A scrubber's squeegee has two flexible blades with a suction channel between them. This is the leading one: it must let water and air in, yet hold enough suction to lift the water.

Datum: floor; angles from the middle of the squeegee's arc.

- It lies against the front of a curved bar: face radius 677.5 mm, 34 degrees to each side, z 28 to 53.
- Eight M5 screws at z 40, at 4, 13, 22 and 31 degrees to each side.
- A 2 mm steel band clamps it from the front, z 25 to 50.
- The suction pipe, 32 mm bore, is at the middle.
- The rear blade is closed, and the channel's ends are sealed.
- It is dragged over tile and ribbed paving at up to 1.1 m/s, in detergent and grit.
- 100 a year, plus spares.

This is a wearing part, so it should be cheap to replace: a flat strip of 3 mm natural rubber, about 800 × 52 mm, that takes its curve from the bar when it is screwed on. Natural rubber stays supple and resists grit.

The strip runs from the floor to 1 mm below the bar's top. Under the clamping band 25 mm are free to bend over ribs. Eight 5.5 mm holes match the screws.

Water enters through six notches in the lower edge, each 8 mm wide and 10 high. Together they open 480 mm², less than the pipe's 800, so the air is fastest at the floor, where it has to pick up water. The notches sit at 8, 17 and 26 degrees to each side. None is in front of the pipe, so air has to sweep along the channel to reach it.

CAD program (CadQuery, mm):

```python
"""Front blade. The origin lies on the floor, 330 mm ahead of the bar's middle; the scrubber's nose points to -y."""

import math
import cadquery as cq

CLEAR = {3: 3.4, 4: 4.5, 5: 5.5, 6: 6.6, 8: 9}  # ISO 273 clearance holes
SQUEEGEE_Y, SQUEEGEE_R, SQUEEGEE_ARC = 330, 700, 34  # middle line of the curved bar; half its angle
SQUEEGEE_W, SQUEEGEE_H, SQUEEGEE_Z = 45, 25, 28
SQUEEGEE_TOP = SQUEEGEE_Z + SQUEEGEE_H
BLADE_T = 3
BLADE_SCREW_Z = 40
BLADE_SCREW_ANGLES, BLADE_NOTCH_ANGLES = (-31, -22, -13, -4, 4, 13, 22, 31), (-26, -17, -8, 8, 17, 26)


def arc_point(angle, offset=0):
    """The x and y of a point on the squeegee's arc, offset behind its middle line."""
    a, radius = math.radians(angle), SQUEEGEE_R + offset
    return radius * math.sin(a), SQUEEGEE_Y - SQUEEGEE_R + radius * math.cos(a)


def on_squeegee(angle, z, offset=0):
    """On the squeegee's arc, offset behind its middle line, z pointing rearward."""
    a = math.radians(angle)
    return cq.Workplane(
        cq.Plane(
            origin=(*arc_point(angle, offset), z),
            xDir=(-math.cos(a), math.sin(a), 0),
            normal=(math.sin(a), math.cos(a), 0),
        )
    )


def squeegee_strip(offset, t, height):
    """An upright strip along the squeegee's arc, standing on the floor."""
    return (
        cq.Workplane("XY")
        .moveTo(*arc_point(-SQUEEGEE_ARC, offset))
        .threePointArc(arc_point(0, offset), arc_point(SQUEEGEE_ARC, offset))
        .lineTo(*arc_point(SQUEEGEE_ARC, offset + t))
        .threePointArc(arc_point(0, offset + t), arc_point(-SQUEEGEE_ARC, offset + t))
        .close()
        .extrude(height)
    )


def make_front_blade():
    offset = -SQUEEGEE_W / 2 - BLADE_T
    blade = squeegee_strip(offset, BLADE_T, SQUEEGEE_TOP - 1)
    for a in BLADE_SCREW_ANGLES:
        blade = blade.cut(on_squeegee(a, BLADE_SCREW_Z, offset).circle(CLEAR[5] / 2).extrude(20, both=True))
    for a in BLADE_NOTCH_ANGLES:  # water and air enter here
        blade = blade.cut(on_squeegee(a, 0, offset).box(8, 20, 20))
    return blade


result = make_front_blade()
```
